Two side beams of a tracked vehicle must be tied together under its floor tray, at two places along the length. This is the tie; with 100 vehicles a year we need 200.

From the middle plane, the beams' inner walls stand at 270 to 275 mm on each side. Their lower edges and the tray's underside are all 102 mm above the ground. The tray is 370 mm wide. It weighs about 70 kg with what lies on it, and the front tie takes some 52 kg of that; allow three times as much for jolts. The motors hang down to 69 mm above the ground, and the tie mustn't become the lowest point. Along the vehicle, the nearest access hole in the tray has its edge 31 mm from the tie's centreline. Mud and water get everywhere under there.

A straight tie is a length of stock, so I saw it from S235 channel and weld it in; nothing needs to be cut or folded specially. At 550 mm it reaches just across both beam walls, whose lower edges rest on it.

The section is 60 × 30 × 4 mm. Its half-width of 30 mm stays clear of the access hole's edge, and its underside lies 72 mm above the ground, 3 mm higher than the motors. The front tie takes 52 × 9.81 × 3 = 1,530 N over a 540 mm span. Spread over the tray's width, that makes 136 N m, and with a section modulus of about 1,760 mm³ the stress is 77 MPa.

The open side faces down. The flat back then lies against the tray for welding, and the channel can't hold water or mud.

The part in FreeCAD (millimetres):

```python
"""Cross member. A channel along y, open downward. Its origin is the middle of its top face, in the vehicle's middle plane and 102 mm above the ground."""

import FreeCAD as App
import Part
from FreeCAD import Vector

TRACK_Y = 335
SHEET = 5
BEAM_W = 130
BEAM_IN = TRACK_Y - BEAM_W / 2
CROSS_W = 60
CROSS_H = 30
CROSS_T = 4
CROSS_L = 2 * (BEAM_IN + SHEET)

member = Part.makeBox(CROSS_W, CROSS_L, CROSS_H, Vector(-CROSS_W / 2, -CROSS_L / 2, -CROSS_H))
member = member.cut(
    Part.makeBox(
        CROSS_W - 2 * CROSS_T,
        CROSS_L,
        CROSS_H,
        Vector(-CROSS_W / 2 + CROSS_T, -CROSS_L / 2, -CROSS_T - CROSS_H),
    )
)

result = member
Part.show(result)
```
